The shaft joins a motor coupling to the impeller of a small sea-water jet pump.

Datum: the aft face of the aft bearing. Sizes in mm.
- Bearings 608 (bore 8, width 7): 0 to 7 and 37 to 44 forward.
- Coupling hub: 44 to 54 forward, bore 8.04 with a flat 3.03 from the axis, up to a 2 web at 52; an M4 end screw through the web draws it against the bearing.
- Two lip seals for an 8 shaft: 14 to 24 aft.
- Drive pin, 3 in diameter, across the shaft: 49.5 aft.
- Impeller: bore 8, then a web bored 6.1 from 73.5 to 78.5 aft, clamped by a 1.6 washer and an M6 lock nut.
- Plastic bush, bore 4.47 once pressed in: 89 to 100 aft, lubricated by water.
- 11,500 rpm, 2 N·m peak, 130 N thrust forward, less astern.
- 1,200 a year.

Half of this shaft runs in sea water, so it is stainless 316, turned and then ground on its seats. The seals' track is hard-chromed, because bare 316 wears under a lip.

A collar of 10.8 mm, 4 mm wide, stands behind the aft bearing and passes on the forward thrust. Astern, the coupling hub does so at the other end. A flat 3 mm from the axis drives the hub, and the end is tapped M4.

Torque leaves at the cross pin. There the 7.97 mm section, less its 3 mm hole, has a torsion modulus of about 68 mm³, so 2 N·m gives 30 MPa. The M6 thread and its 4.6 mm relief lie beyond the pin and carry the nut's pull, against a shoulder at 73.5 mm.

The tail is a 4.41 mm journal, which leaves 0.06 mm of play in the bush. The whole shaft is 152.5 mm long.

The part in CadQuery (millimetres):

```python
"""Pump shaft. z points forward; the datum, the aft face of the aft bearing, lies at z = 135. The seals run on hard chrome."""

import cadquery as cq

BUSH_Z = 35
BUSH_L = 11
BUSH_D = 4.5
JOURNAL_D = BUSH_D - 0.09  # 0.06 of play once the bush is pressed in, and 0.04 when it has soaked
BLADE_L = 13.5
IMPELLER_Z, HUB_END, NOSE_L, PIN_D, PIN_SLOT = 56.5, 7.75, 3, 3, 5
IMPELLER_L = BLADE_L + 2 * HUB_END + NOSE_L
IMPELLER_WEB = 5
SHOULDER_Z = IMPELLER_Z + IMPELLER_WEB  # the nut draws the impeller's web against it
PIN_Z = IMPELLER_Z + IMPELLER_L - PIN_SLOT + PIN_D / 2 + 0.5  # clear of the slot's floor: it carries torque only
SHAFT_D = 8
SHAFT_Z = BUSH_Z - 1
SHAFT_TOP = 186.5
FLAT = 3
BEARING_W = 7
BEARING_Z = 135
SPACER_L = 30
CLIP_Z = BEARING_Z + 2 * BEARING_W + SPACER_L
FLAT_Z = CLIP_Z - 0.5
SHAFT_OUTLINE = [
    (JOURNAL_D / 2 - 0.4, SHAFT_Z), (JOURNAL_D / 2, SHAFT_Z + 0.4), (JOURNAL_D / 2, BUSH_Z + BUSH_L + 0.5), (3, BUSH_Z + BUSH_L + 1.1),
    (3, SHOULDER_Z), (3.75, SHOULDER_Z), (SHAFT_D / 2 - 0.015, SHOULDER_Z + 0.9), (SHAFT_D / 2 - 0.015, 92), (SHAFT_D / 2, 92.2),
    (SHAFT_D / 2, BEARING_Z - 4), (5.4, BEARING_Z - 4), (5.4, BEARING_Z), (SHAFT_D / 2, BEARING_Z), (SHAFT_D / 2, SHAFT_TOP - 0.5), (SHAFT_D / 2 - 0.5, SHAFT_TOP)]
RELIEF = (2.3, IMPELLER_Z - 0.5, IMPELLER_Z + 1.5)  # behind the M6 thread: radius, from, to


def meridian(outline):
    """The half section of a round piece, from (radius, z) corners."""
    return cq.Workplane("XZ").polyline(outline).close()


SHAFT_TAP, SHAFT_DRILL = 9, 12

section = meridian([(0, SHAFT_Z), *SHAFT_OUTLINE, (2, SHAFT_TOP), (2, SHAFT_TOP - SHAFT_TAP), (1.65, SHAFT_TOP - SHAFT_TAP), (1.65, SHAFT_TOP - SHAFT_DRILL), (0, SHAFT_TOP - SHAFT_DRILL - 1)])
relief = meridian([(RELIEF[0], RELIEF[1]), (5, RELIEF[1]), (5, RELIEF[2]), (RELIEF[0], RELIEF[2])])
flat = cq.Workplane("XY", origin=(FLAT, 0, FLAT_Z)).box(2, SHAFT_D, 10, centered=(False, True, False))  # drives the coupling
pin_hole = cq.Workplane("YZ", origin=(0, 0, PIN_Z)).circle(PIN_D / 2).extrude(SHAFT_D, both=True)

shaft = (
    section.revolve(360, (0, 0, 0), (0, 1, 0))
    .cut(relief.revolve(360, (0, 0, 0), (0, 1, 0)))
    .cut(flat)
    .cut(pin_hole)
)

result = shaft
```
